The left wing of a drone plugs onto a short foam stub on the hull. This part faces that stub and holds the joint's fittings.

Datum: the section's nose at the joint; sizes are aft, then up from the section's lowest line.

- Section: 230 mm chord, 27 mm deep. The part may cover 13 mm of the stub.
- Glued-in carbon sleeves: 13 mm at 60 / 13; 9 mm at 135 / 11.
- Connector at 98 / 12: body 26 × 9 mm, flange 41 × 9 mm seated 3.6 mm below the face, two 2.2 mm tapping screws 34 mm apart.
- Steel latch hook, 2 mm thick, at 38 aft. It turns on a 2 × 8 mm pin, 13 up and 17.5 mm inboard. Its 3.4 mm arm passes the face with its underside 14.4 up and lifts 7°.
- Hook spring: 5.2 mm outside, 3.8 mm inside, 16 N, at 5.5 up.
- Foam pocket for the hook: 10.4 mm wide, 23.5 mm deep.
- 2,000 a year.

The sleeves, connector and hook must keep their places to a tenth or so, and foam can't do that. One moulding does, and glass-filled nylon keeps the pivot stiff under a constant spring.

It is a shallow cup: a 1.5 mm web on the joint and a skirt of about the same thickness over the stub, which gives glue area in shear. The sleeve holes are 13.2 and 9.2 mm.

The connector sits in a well, so its flange lies below the face and the two wing halves can close. Two 4.8 mm bosses behind it give the screws enough thread.

The hook runs between two cheeks, each 2.3 mm thick at the web, with 0.25 mm of play a side. Draft thins them to 2.0 mm at the pin, where the play is 0.4 mm. The spring's 16 N on the pin bears on 2 × 2.0 × 2 mm, about 2 MPa, which is little for this nylon. A window in the web lets the arm lift; its sill carries the hook when the wing is off. A short peg centres the spring. The pin's hole runs across the draw, so it is drilled after moulding.

CAD program (FreeCAD, mm):

```python
"""Stub plate left.

x points forward from the section's nose, y outboard from the hull's middle, z up from the hull's belly.
The joint is at y = 103, the section's lowest line at z = 125.
"""

import math
import FreeCAD as App
import Part
from FreeCAD import Vector

LEFT, RIGHT = 1, -1
SIDES = (RIGHT, LEFT)
GLUE = 0.1  # gap of a glue line
DRAFT = 1  # degrees
LEADING_Z, UNDER_Z, EDGE = 133, 125, 3  # leading edge, flat underside, thickness of trailing edges
JOINT_Y, BAND = 103, 13  # wing joint, and the width of each root plate
ROOT_CHORD, ROOT_CREST = 230, 21
PLATE_WALL, PLATE_WEB = 1.5, 1.5
MAIN_TUBE = dict(x=-60, z=138, d=12)
REAR_TUBE = dict(x=-135, z=136, d=8)
TUBES = (MAIN_TUBE, REAR_TUBE)
TUBE_WALL = 0.5
PLUG_X, PLUG_Z, PLUG_W, PLUG_H, PLUG_PITCH = -98, 137, 26, 9, 34
PLUG_FLANGE = (41, 1.5)
PLUG_WELL = 3.6
BOSS_D, BOSS_H, PILOT, PILOT_L = 4.8, 5, 1.7, 5.6  # for 2.2 tapping screws
HOOK_X = -38
HOOK_T = 2
HOOK_PIVOT = (85.5, 138)
HOOK_SPRING_Z = 130.5
HOOK_WINDOW, CHEEK_T, HOOK_PIN = (136, 146.7), 2.3, (2, 8)  # z to z; the pin's diameter and length
CATCH_EDGE = 139.4
INBOARD = Vector(0, -1, 0)


def oblong(y, x0, x1, z0, z1, radius=0):
    """A rectangular wire across y, with round corners if it has a radius."""
    def p(x, z):
        return Vector(x, y, z)

    if not radius:
        return Part.makePolygon([p(x0, z0), p(x1, z0), p(x1, z1), p(x0, z1), p(x0, z0)])
    r, m = radius, radius * (1 - math.sqrt(0.5))
    curves = [
        Part.LineSegment(p(x0 + r, z0), p(x1 - r, z0)),
        Part.Arc(p(x1 - r, z0), p(x1 - m, z0 + m), p(x1, z0 + r)),
        Part.LineSegment(p(x1, z0 + r), p(x1, z1 - r)),
        Part.Arc(p(x1, z1 - r), p(x1 - m, z1 - m), p(x1 - r, z1)),
        Part.LineSegment(p(x1 - r, z1), p(x0 + r, z1)),
        Part.Arc(p(x0 + r, z1), p(x0 + m, z1 - m), p(x0, z1 - r)),
        Part.LineSegment(p(x0, z1 - r), p(x0, z0 + r)),
        Part.Arc(p(x0, z0 + r), p(x0 + m, z0 + m), p(x0 + r, z0)),
    ]
    return Part.Wire([c.toShape() for c in curves])


def prism(corners, start, end, draft=0):
    """An oblong (x0, x1, z0, z1, radius), drawn along y; it narrows by draft toward its end."""
    if not draft:
        return Part.Face(oblong(start, *corners)).extrude(Vector(0, end - start, 0))
    by = abs(end - start) * math.tan(math.radians(draft))
    x0, x1, z0, z1 = corners[:4]
    narrow = (x0 + by, x1 - by, z0 + by, z1 - by, *(r - by for r in corners[4:]))
    return Part.makeLoft([oblong(start, *corners), oblong(end, *narrow)], True, True)


def rod(d, start, length, draft=0):
    """A round rod that runs inboard from its start."""
    if draft:
        return Part.makeCone(d / 2, d / 2 - length * math.tan(math.radians(draft)), length, start, INBOARD)
    return Part.makeCylinder(d / 2, length, start, INBOARD)


def root_foil(y, grow=0.0, end=1.0):
    """A flat-bottomed section, 12% thick, with a blunt edge.
    grow: offset all round; end: share of the chord where it is cut off."""
    points = []
    for k in range(-12, 13):
        u = abs(k) / 12
        s = end * u * u
        if k > 0:
            z = LEADING_Z + (UNDER_Z + EDGE - LEADING_Z) * s + ROOT_CREST * math.sqrt(s) * (1 - s) * (1 + 0.55 * s) / 0.465
        else:
            z = UNDER_Z + (LEADING_Z - UNDER_Z) * max(1 - 2 * math.sqrt(s), 0) ** 3
        out = Vector(1.2 * (1 - u * u) ** 24, 0, math.copysign(1 - (1 - u) ** 6, k))
        points.append(Vector(-ROOT_CHORD * s, y, z) + out * grow)
    curve = Part.BSplineCurve()
    curve.interpolate(Points=points, Parameters=[float(k) for k in range(25)])
    return Part.Wire([curve.toShape(), Part.LineSegment(points[-1], points[0]).toShape()])


def plug_outline(long, grow):
    return (PLUG_X - long / 2 - grow, PLUG_X + long / 2 + grow, PLUG_Z - PLUG_H / 2 - grow, PLUG_Z + PLUG_H / 2 + grow, 1.5 + grow)


def root_cup(end, pocket_end):
    """A wing root plate: a web at the joint and a skirt over the foam.
    The connector is screwed into a well from the joint's side"""
    face, inner, rim = JOINT_Y - GLUE, JOINT_Y - GLUE - PLATE_WEB, JOINT_Y - BAND + GLUE
    seat, back = face - PLUG_WELL, face - PLUG_WELL - PLATE_WALL
    cup = Part.makeLoft([root_foil(face, grow=-0.2, end=end - 0.001), root_foil(rim, end=end)], True)
    cup = cup.cut(Part.makeLoft([
        root_foil(inner, grow=-PLATE_WALL - 0.15, end=pocket_end - 0.001),
        root_foil(rim - 0.5, grow=-PLATE_WALL + 0.05, end=pocket_end),
    ], True))
    for t in TUBES:
        cup = cup.cut(rod(t["d"] + 2 * (TUBE_WALL + GLUE), Vector(t["x"], face, t["z"]), PLATE_WEB))
    cup = cup.fuse(prism(plug_outline(PLUG_FLANGE[0], 0.4 + PLATE_WALL), inner, back, DRAFT)).removeSplitter()
    cup = cup.cut(prism(plug_outline(PLUG_FLANGE[0], 0.4), face, seat, DRAFT))
    cup = cup.cut(prism(plug_outline(PLUG_W, 0.3), seat, back))
    for x in (PLUG_X - PLUG_PITCH / 2, PLUG_X + PLUG_PITCH / 2):
        cup = cup.fuse(rod(BOSS_D, Vector(x, back, PLUG_Z), BOSS_H, DRAFT)).removeSplitter()
        cup = cup.cut(rod(PILOT, Vector(x, seat, PLUG_Z), PILOT_L))
    return cup


def make_stub_plate_left():
    inner, (y, z), slot = JOINT_Y - GLUE - PLATE_WEB, HOOK_PIVOT, HOOK_T / 2 + 0.25
    plate = root_cup(1, 0.972)
    for side in SIDES:  # the hook's cheeks
        x0, x1 = sorted((HOOK_X + side * slot, HOOK_X + side * (slot + CHEEK_T)))
        plate = plate.fuse(prism((x0, x1, z - 4.5, z + 4.5), inner, y - 4.5, 0.6)).removeSplitter()
    sill = CATCH_EDGE - 0.3  # with the wing off, the hook rests on its sill
    plate = plate.cut(Part.makeBox(2 * slot, JOINT_Y - inner, HOOK_WINDOW[1] - sill, Vector(HOOK_X - slot, inner, sill)))
    plate = plate.fuse(rod(3.4, Vector(HOOK_X, inner, HOOK_SPRING_Z), 3, 3)).removeSplitter()  # the spring's peg
    return plate.cut(Part.makeCylinder(HOOK_PIN[0] / 2, 8, Vector(HOOK_X + 4, y, z), Vector(-1, 0, 0)))


result = make_stub_plate_left()
Part.show(result)
```
